- An encoder reads a small magnet on the end of a motor-driven steel screw. This part carries the magnet.
- Datum: the screw's end face, 8 mm across, with a central bore 4.02 mm wide and 6.5 mm deep.
- Magnet: 6 mm diameter, 2.5 mm thick. It must stay at least 2.5 mm from steel, which would short its field.
- Encoder: a round recess 9 mm wide begins 2.5 mm above the datum and ends at 6.5 mm. The magnet's face should be 1 mm below that end.
- Speed: up to 6,200 rpm, both ways. No load beyond its own inertia.
- Quantity: 200 a year.

The holder must not carry the magnetic field, so it is aluminium 6061-T6. Every feature is round and must share one axis with the screw, which makes it a turned part from bar.

The magnet's face belongs 5.5 mm above the screw's end, and the head has exactly that height. A pocket 2.5 mm deep sinks the magnet flush and leaves 3 mm of aluminium between it and the steel.

The head is 8 mm across, like the screw's end. It turns in the 9 mm recess with 0.5 mm all round, and the 6.05 mm pocket keeps a wall of almost 1 mm.

A stem of 3.98 mm, 6 mm long, centres the holder in the screw's bore and is glued there. The bore is 0.5 mm deeper, so the head seats before the stem touches bottom.

CAD program (build123d, mm):

```python
"""Magnet holder. Keeps the encoder's magnet 3 mm off the steel of the screw, which would short its field."""

import math
from build123d import *

HOLDER_STEM = (4, 6)
HOLDER_H = 5.5
MAGNET_D = 6
MAGNET_H = 2.5
ADD = Mode.ADD


def spot(axis, point, level):
    """A point of a sketch that lies square to the axis: (y, z) across x, (x, z) across y, (x, y) across z."""
    a, b = point[:2]
    return Vector({"x": (level, a, b), "y": (a, level, b), "z": (a, b, level)}[axis])


def outline(axis, corners, level):
    """A face through corners (a, b) or (a, b, radius)."""
    points, ends = [spot(axis, c, level) for c in corners], []
    for k, corner in enumerate(corners):
        here, radius = points[k], corner[2] if len(corner) > 2 else 0
        back, ahead = (points[k - 1] - here).normalized(), (points[(k + 1) % len(points)] - here).normalized()
        half = math.radians(back.get_angle(ahead)) / 2
        reach = radius / math.tan(half)
        ends.append((here + back * reach, here + (back + ahead).normalized() * (radius / math.sin(half) - radius), here + ahead * reach) if radius else (here,))
    edges = []
    for this, following in zip(ends, ends[1:] + ends[:1]):
        edges += [Edge.make_three_point_arc(*this)] if len(this) == 3 else []
        edges += [Edge.make_line(this[-1], following[0])] if (following[0] - this[-1]).length > 1e-5 else []
    return Face(Wire(edges))


def section(steps):
    """Half the section of a round piece from (diameter, z) or (diameter, z, chamfer)."""
    points, corners = [Vector(s[0] / 2, s[1]) for s in steps], []
    for k, step in enumerate(steps):
        beside = (points[k - 1], points[(k + 1) % len(points)]) if len(step) > 2 else ()
        corners += [points[k] + (other - points[k]).normalized() * step[2] for other in beside] or [points[k]]
    return [(p.X, p.Y) for p in corners]


def turned(steps, mode=ADD):
    revolve(outline("y", section(steps), 0), Axis.Z, mode=mode)


(stem, length), pocket = HOLDER_STEM, MAGNET_D + 0.05
with BuildPart() as part:
    turned([(0, -length), (stem - 0.02, -length, 0.3), (stem - 0.02, 0), (8, 0), (8, HOLDER_H), (pocket, HOLDER_H), (pocket, HOLDER_H - MAGNET_H), (0, HOLDER_H - MAGNET_H)])

result = part.part
```
